Holds a rubber buffer that ends the swing of a manipulator's forearm.

- The buffer is 40 mm across and 32 mm high, with an M8 stud 12 mm long, and must sit flat on its holder. It is rated for knocks of 55 J.
- The buffer's axis is horizontal, 55 mm above the plate to which the holder is welded.
- The forearm meets the buffer 190 mm from its pivot. An operator pushing 250 N at the tool, 1,580 mm out, puts 2.1 kN on the buffer, along its axis.
- The joint can be hit many times a shift, indoors, beside a washing plant.
- Two per machine, 120 a year.

The load is a push at the top of a short post, so bending at the foot sets the thickness: 2.08 kN x 55 mm = 114 Nm. A plate 40 wide and 15 thick has a modulus of 1,500 mm³ and sees 76 MPa there. At 10 mm it would be about 170 MPa beside a weld that takes repeated knocks.

A hard knock loads it more than the push does. If the buffer takes its full 55 J in 16 mm, half its height, and stiffens evenly, the force peaks near 6.9 kN and the foot sees about 250 MPa. S355 yields at 355 MPa, so one such blow does not bend the plate, but many could crack the weld, and this joint is hit many times a shift. The 15 mm drawn here is too thin for that. The plate must be 20 mm thick, with the extra 5 mm on the side away from the buffer, so that the forearm still stops at the same place. Its modulus is then 2,667 mm³ and the same blow gives about 142 MPa. The weld must still be looked over for cracks at each service.

Either thickness also takes the whole 12 mm stud in a plain M8 thread, so no nut is needed behind it. The width equals the buffer's, which gives the rubber full backing. The upper corners are rounded to 15 mm.

I laser-cut it from S355 and tap it in a jig. The foot is left square for welding. Zinc plating protects it in the damp air. It is done after welding, which would burn the zinc off and give harmful fume.

The model, in FreeCAD:

```python
"""Buffer lug. The origin lies on the buffer's axis, which is z; y points up from the plate."""

import FreeCAD as App
import Part
from FreeCAD import Vector

STOP_T = 10
STOP_TOP = 120
BUFFER = (40, 32)
BUFFER_AT = (190, 165)
BUFFER_LUG_T = 15


r, foot = BUFFER[0] / 2, STOP_TOP - STOP_T - BUFFER_AT[1]
lug = Part.makeBox(2 * r, r - foot, BUFFER_LUG_T, Vector(-r, foot, 0))
top_corners = [
    e for e in lug.Edges
    if abs(e.CenterOfMass.y - r) < 0.01 and abs(e.CenterOfMass.z - BUFFER_LUG_T / 2) < 0.01
]
lug = lug.makeFillet(15, top_corners)
hole = Part.makeCylinder(8 / 2, BUFFER_LUG_T + 2, Vector(0, 0, -1))

result = lug.cut(hole)
Part.show(result)
```
